A model pump's mast stands on a 2.5 mm deck, which is too thin to hold it or the battery holder's screws. This part lies against the deck's underside and adds depth there. Sizes in mm from the deck's middle, seen from above.

- Mast tabs, 4 x 2.5 and 5 long, come through the deck at x -18, -8 and 2, y ±10.25. They should be gripped.
- Mast screws, 2.3 thick, pass upward at x -13.25 and -2.75, y ±10.25, with their heads against this part.
- Two 2.3 screws for the battery holder must bite at (-32, -30) and (-32, 0), with 5 of thread beyond the holder.
- One mast foot can pull upward with 64 N.
- Room: x -51 to 11, y -43 to 29, between a lead hole, a cup's well, a wall and a switch.
- 20,000 needed a year.

The mast's tabs are 5 mm long and the deck takes half of that, so a second 2.5 mm sheet lets them finish flush. I laser-cut it from plywood.

It measures 56 x 53 mm, from x -48 to 8 and y -37 to 16, with 4 mm corner radii. That takes in both mast feet and both holder screws in one piece, and leaves 4 mm of wood beyond the outermost tabs.

The tab slots are 3.9 x 2.4 mm, 0.1 mm under the tabs, so they grip. The mast's screws pass through 2.6 mm holes and clamp this sheet to the deck, which shares the 64 N pull between two plies. The holder's screws get 1.8 mm pilot holes and cut their thread through the full 5 mm.

The model, in CadQuery:

```python
"""Sole plate."""

import cadquery as cq

PLY = 2.5  # as gauged: each batch, 2.3 to 2.7 thick, is cut to its own figure, and a kit comes from one batch
GRIP = 0.1  # a slot is this much smaller than the tab that is pressed into it
SLOT_W = PLY - GRIP  # slots follow the sheet; the kerf, and the holes for pins, shaft and screws, never do
SCREW_CLEAR, SCREW_PILOT = 2.6, 1.8
FOOT_TAB = 4  # one under a tower plate, three under a post
FOOT_PITCH = 10.5  # between the two screws of a foot
DECK_CORNER = 4
SOLE_X, SOLE_Y = (-48, 8), (-37, 16)  # a second ply under the deck, for the posts' tabs and the holder's screws
PIVOT_X = -8
PIVOT_RINGS = 3  # a side
PIVOT_PLAY = 0.5  # of the beam and its rings between the posts
POST_FOOT = 24
POST_GAP = (2 * PIVOT_RINGS + 1) * PLY + PIVOT_PLAY
POST_Y = (POST_GAP + PLY) / 2
POST_TAB_PITCH = (POST_FOOT - FOOT_TAB) / 2
HOLDER_X, HOLDER_Y, HOLDER_PITCH = -32, -15, 30
SIDES = (-1, 1)
POST_FEET = [(PIVOT_X, side * POST_Y) for side in SIDES]
POST_SCREWS = [(x + side * FOOT_PITCH / 2, y) for x, y in POST_FEET for side in SIDES]
HOLDER_SCREWS = [(HOLDER_X, HOLDER_Y + side * HOLDER_PITCH / 2) for side in SIDES]


def shared_holes():
    """What passes through deck and sole plate alike: the posts' tabs and screws, and the holder's screws."""
    tabs = [(x + i * POST_TAB_PITCH, y) for x, y in POST_FEET for i in (-1, 0, 1)]
    return (
        cq.Sketch()
        .push(tabs)
        .rect(FOOT_TAB - GRIP, SLOT_W)
        .reset()
        .push(POST_SCREWS)
        .circle(SCREW_CLEAR / 2)
        .reset()
        .push(HOLDER_SCREWS)
        .circle(SCREW_PILOT / 2)
        .reset()
    )


(left, right), (front, back) = SOLE_X, SOLE_Y
plate = (
    cq.Workplane("XY", origin=(left, front, 0))
    .box(right - left, back - front, PLY, centered=False)
    .edges("|Z")
    .fillet(DECK_CORNER)
    .cut(cq.Workplane("XY").placeSketch(shared_holes()).extrude(PLY))
)

result = plate
```
